Five brass contact sleeves, 5 mm in diameter and 17 long, need a holder that insulates them, shelters them from buffer drips and fixes them to the upright wall of a blotting station; 2,000 holders are needed a year. Taking the wall's face and the middle sleeve as datum, the sleeves stand in a level row at 10 mm pitch with their rear ends 4.15 behind the face, the middle one 5.95; two M3 screws come through the wall 5 above the row, 28.5 to either side; and a 3 mm foam pad, 11.2 x 51.2 with its corners rounded to 5.5, must be squeezed to 2 against the wall. A cassette stops 13.85 ahead of the face and pushes the contacts back with 8.3 N in all, stop blocks begin 34 to either side, the deck is 14.5 below, the sleeves carry 5 A at 25 V, and wires are soldered to them afterwards.

Moulding the plastic over the finished sleeves fixes their positions and leaves no open gap round each one. PBT-GF30 V0 insulates, is flame-rated and stands the heat of soldering better than a shell plastic would.

Each sleeve stands in its own tower, 7.6 across at the tip, with about 2 mm of air to the next. A drop can lodge in that gap and may join the pilot contact, in the middle, to its neighbour; but the two poles, of two sleeves each, stand 20 apart on either side of it, so a drip cannot easily bridge them. A roof and two cheeks surround the row and are open below, so liquid runs off and out. The canopy is 66 wide, 1 mm clear of each block, and 13.5 deep, so the cassette stops 0.35 short of it.

At the back a 2 mm recess takes the foam. Two bosses with M3 inserts bear on the wall and set the squeeze; the rim stays 0.2 clear so that it cannot hold them off. In the recess the bosses narrow toward the wall by 1 degree: with a single taper from front to back they would widen there by 0.03 a side, and catch in the mould half that forms the recess.

CAD program (CadQuery, mm):

```python
"""Contact carrier. A canopy between the stop blocks; it is moulded over the sleeves, and shrouds each in a tower of its own."""

from math import radians, tan
import cadquery as cq

WALL = 3
DRAFT = 1
GAP = 0.2
THROAT = 30
CANOPY_W, CANOPY_L, CANOPY_ZS = 66, 13.5, (75.5, 98)  # width, depth, and heights of foot and roof above the table, like PIN_Z
BOSS_D = 8
INSERT_D = 4
INSERT_L = 5
PIN_Z = 81.5
PIN_YS = (-20, -10, 0, 10, 20)
PIN_NETS = "RET RET PILOT OUT OUT".split()
PILOT_BACK = 1.8  # the pilot contact stands back, so that it makes last and breaks first
SETBACKS = [PILOT_BACK * (net == "PILOT") for net in PIN_NETS]
CARRIER_X = THROAT + 0.15
CARRIER_SCREWS = [(-5, -28.5), (-5, 28.5)]
TOWER_D = 7.6
SEAL_SET = 2
SLEEVE_X = 26
SLEEVE_D = 5
SLEEVE_L = 17


def lean(height, angle=DRAFT):
    return height * tan(radians(angle))


SLEEVE_SPOTS = [(0, y, SLEEVE_X - CARRIER_X - back) for y, back in zip(PIN_YS, SETBACKS)]


def boss(length, d=BOSS_D):
    """A drafted post, from its tip at the origin down to its wider foot."""
    return cq.Solid.makeCone(d / 2 + lean(length), d / 2, length, cq.Vector(0, 0, -length))


def insert_hole(depth=INSERT_L + 1):
    return cq.Solid.makeCone(INSERT_D / 2 + 0.01, INSERT_D / 2 + 0.01 - lean(depth, 0.6), depth)


def canopy_section(plane, inset=0, radius=1.5):
    """Roof and cheeks from the front, with x downward; the inside is open below."""
    top, foot, half = PIN_Z - CANOPY_ZS[1] + inset, PIN_Z - CANOPY_ZS[0] + inset, CANOPY_W / 2 - inset
    return (
        plane.moveTo(foot, -half)
        .lineTo(foot, half)
        .lineTo(top + radius, half)
        .tangentArcPoint((top, half - radius), relative=False)
        .lineTo(top, -half + radius)
        .tangentArcPoint((top + radius, -half), relative=False)
        .close()
    )


bored = True

carrier = canopy_section(cq.Workplane("XY", origin=(0, 0, GAP))).extrude(CANOPY_L - GAP, taper=DRAFT)
back_face = cq.Workplane("XY", origin=(0, 0, CANOPY_L)).workplane(invert=True)
carrier = carrier.cut(canopy_section(back_face, WALL - 0.5).extrude(CANOPY_L - SEAL_SET - WALL, taper=DRAFT))
carrier = carrier.cut(canopy_section(cq.Workplane("XY"), WALL).extrude(SEAL_SET))
for x, y, z in SLEEVE_SPOTS:
    tower = boss(z + SLEEVE_L - SEAL_SET, TOWER_D)
    carrier = carrier.union(cq.Workplane(obj=tower).translate((x, y, z + SLEEVE_L)))
for x, y in CARRIER_SCREWS:
    # the boss narrows both ways from the web, so that neither mould half catches on it
    carrier = carrier.union(cq.Workplane(obj=boss(INSERT_L)).translate((x, y, INSERT_L + 3)))
    carrier = carrier.union(cq.Workplane(obj=boss(SEAL_SET + 1)).rotate((0, 0, 0), (1, 0, 0), 180).translate((x, y, 0)))
for x, y in CARRIER_SCREWS:
    carrier = carrier.cut(cq.Workplane(obj=insert_hole()).translate((x, y, 0)))
if bored:
    for spot in SLEEVE_SPOTS:
        carrier = carrier.cut(cq.Workplane("XY", origin=spot).circle(SLEEVE_D / 2).extrude(SLEEVE_L))

result = carrier
```
